A toy helicopter rotor is turned through one gear on its shaft, which also passes the rotor's lift to a bearing. Heights are from the top of the shaft's collar.
- Shaft: 1.45 mm, knurled for the gear. Collar: 2.5 mm across, 0.5 mm thick.
- Upper bush: 3 mm outside, 1.5 mm bore, its lower face at 3.45 mm. A lower bush, also 3 mm across, lies under the collar. The shaft needs 0.3 mm of end float in all.
- Pinion: acetal, 11 teeth, module 0.3, 20°, profile shift +0.4, axis 6.45 mm away, from 0.8 to 3.4 mm.
- Motor under the pinion: 8 mm across, front face at 0.2 mm, with a 3 mm nose up to 0.6 mm.
- A screw boss, 2.95 mm across, stands 6.7 mm from the shaft on the other side.
- Needed ratio: 2.91. Torque 3.6 mN m at most, 14,000 rpm, lift 0.34 N.
- 400,000 a year.

A ratio of 2.91 on 11 teeth asks for 32. The profile shift is -0.4, against the pinion's +0.4, so the axes stay at 6.45 mm. That keeps the tip circle under 10 mm, and the teeth pass the screw boss with 0.25 mm to spare. They are thinned by 0.06 mm for backlash. I mould it in PA6, which runs well against acetal.

The teeth are 1.8 mm wide and start at 1.15 mm, over the motor's nose and within the pinion's length. The hub runs from the collar to 3.3 mm, which leaves half of the end float over it. Its upper end, 3.2 mm across, takes the lift on the bush.

The lower end is 4.4 mm across. That clears the motor by 0.25 mm and leaves a ring outside collar and bush, where the gate's mark touches nothing. The bore is 0.05 mm under the shaft, with a chamfer where the shaft enters.

The model, in CadQuery:

```python
"""Rotor gear. z = 0 lies 1.1 mm under the top of the shaft's collar."""

import math
import cadquery as cq

DRAFT = 0.7  # degrees, on both ends of the hub; the bore and the teeth are straight
TIGHT = 0.05  # press fits of knurled shafts in plastic
MODULE = 0.3
GEAR_TEETH = 32
SHIFT = 0.4
BACKLASH = 0.06
GEAR_Z, GEAR_W, GEAR_HUB_D, GEAR_HUB = 2.25, 1.8, 3.2, (1.1, 4.4)
GEAR_FOOT_D = 4.4  # the hub's lower end; its gate lies outside the collar and the bush
SHAFT_D = 1.45


def lean(height, draft=DRAFT):
    return abs(height) * math.tan(math.radians(draft))


def boss(tip, root, d):
    """An upright round of diameter d at the height tip, which widens by its draft toward the height root."""
    radii = (d / 2, d / 2 + lean(root - tip))[::1 if tip < root else -1]
    cone = cq.Solid.makeCone(*radii, abs(root - tip), pnt=cq.Vector(0, 0, min(tip, root)))
    return cq.Workplane(obj=cone)


def gear_outline(plane, teeth, shift, thinned=0.0):
    """Involute teeth of 20 degrees, the first one half a step from +x."""
    pitch, pressure = MODULE * teeth / 2, math.radians(20)
    base, root, tip = pitch * math.cos(pressure), pitch - MODULE * (1.3 - shift), pitch + MODULE * (1 + shift)
    involute = lambda a: math.tan(a) - a
    thick = MODULE * (math.pi / 2 + 2 * shift * math.tan(pressure)) - thinned
    half = lambda r: thick / (2 * pitch) + involute(pressure) - involute(math.acos(min(base / r, 1)))
    at = lambda r, a: (r * math.cos(a), r * math.sin(a))
    middle, step = (base + tip) / 2, 2 * math.pi / teeth
    outline = plane.moveTo(*at(root, step / 2 - half(base)))
    for k in range(teeth):
        a = (k + 0.5) * step
        outline = (
            outline.lineTo(*at(base, a - half(base)))
            .threePointArc(at(middle, a - half(middle)), at(tip, a - half(tip)))
            .lineTo(*at(tip, a + half(tip)))
            .threePointArc(at(middle, a + half(middle)), at(base, a + half(base)))
            .lineTo(*at(root, a + half(base)))
            .threePointArc(at(root - 0.04, a + step / 2), at(root, a + step - half(base)))
        )
    return outline.close()


gear = (
    gear_outline(cq.Workplane("XY", origin=(0, 0, GEAR_Z)), GEAR_TEETH, -SHIFT, BACKLASH)
    .extrude(GEAR_W)
    .union(boss(GEAR_HUB[0], GEAR_Z, GEAR_FOOT_D))
    .union(boss(GEAR_HUB[1], GEAR_Z + GEAR_W, GEAR_HUB_D))  # takes the thrust
)
gear = gear.faces("<Z").workplane(origin=(0, 0, 0)).hole(SHAFT_D - TIGHT)
gear = gear.faces("<Z").edges(cq.selectors.RadiusNthSelector(0)).chamfer(0.2)

result = gear
```
